- Holds the foot of an antenna mast on a rover's deck. It has to come off with simple tools, because the deck is the lid of the electronics.
- Datum: deck surface. The deck is 3 mm thick, with an 11 mm hole.
- Under it stands a post with an M10 thread, 21 mm deep. A washer 2 mm thick lies on the deck, bedded in non-setting sealant that keeps meltwater out of the hole.
- Mast: a plain 10 mm stainless rod, which must neither turn nor lift out.
- The antenna weighs 0.5 kg and sits 580 mm up. Bumps push it sideways with 10 N.
- A box wall is 39 mm in front of the mast's axis.
- Snow and ice, down to -25 °C; ten a year.

Screwing a threaded rod straight into the post would need no socket, but it would put the thread where the rod bends most. At the socket's mouth the bending is 10 x 0.528 = 5.3 N m. That is 54 MPa in a plain 10 mm rod. A threaded rod without a socket would bend most at the deck, with 10 x 0.58 = 5.8 N m, which is 109 MPa at an M10 core.

So the rod stands plain in a 10.1 mm bore, 36 mm deep. An M6 set screw, 22 mm above the bore's floor, keeps it from turning or lifting.

The body is 22 mm stainless 303 bar, 50 mm high, which leaves 6 mm of wall for the set screw's thread. Its 20 mm M10 stud passes washer and deck and puts 15 mm into the post. A relief of 7.8 mm under the shoulder lets the body seat flat, so that the clamped shoulder takes the bending and not the stud's thread. A 5 mm cross hole near the foot takes a tommy bar, so the socket unscrews without a flat for a spanner.

CAD program (CadQuery, mm):

```python
"""Mast socket. z = 0 is its shoulder, which sits on the washer, 2 mm above the deck."""

import cadquery as cq

MAST_D = 10
FOOT_D = 22
SOCKET_H = 50
SOCKET_BORE = 10.1
SOCKET_DEPTH = 36
SOCKET_STUD, SOCKET_NECK, SOCKET_RELIEF, SOCKET_SCREW_Z, TOMMY_D, TOMMY_Z = 20, 7.8, 3, 36, 5, 7

socket = (
    cq.Workplane("XY")
    .circle(FOOT_D / 2)
    .extrude(SOCKET_H)
    .faces("<Z")
    .workplane()
    .circle(SOCKET_NECK / 2)
    .extrude(SOCKET_RELIEF)
    .faces("<Z")
    .workplane()
    .circle(MAST_D / 2)
    .extrude(SOCKET_STUD - SOCKET_RELIEF)  # M10
    .faces("<Z or >Z")
    .edges()
    .chamfer(1)
    .faces(">Z")
    .workplane()
    .hole(SOCKET_BORE, SOCKET_DEPTH)
)

# M6 for the set screw
screw = cq.Workplane("YZ", origin=(0, 0, SOCKET_SCREW_Z)).circle(6 / 2).extrude(-FOOT_D)
# for a tommy bar
tommy = cq.Workplane("YZ", origin=(0, 0, TOMMY_Z)).circle(TOMMY_D / 2).extrude(FOOT_D, both=True)

result = socket.cut(screw).cut(tommy)
```
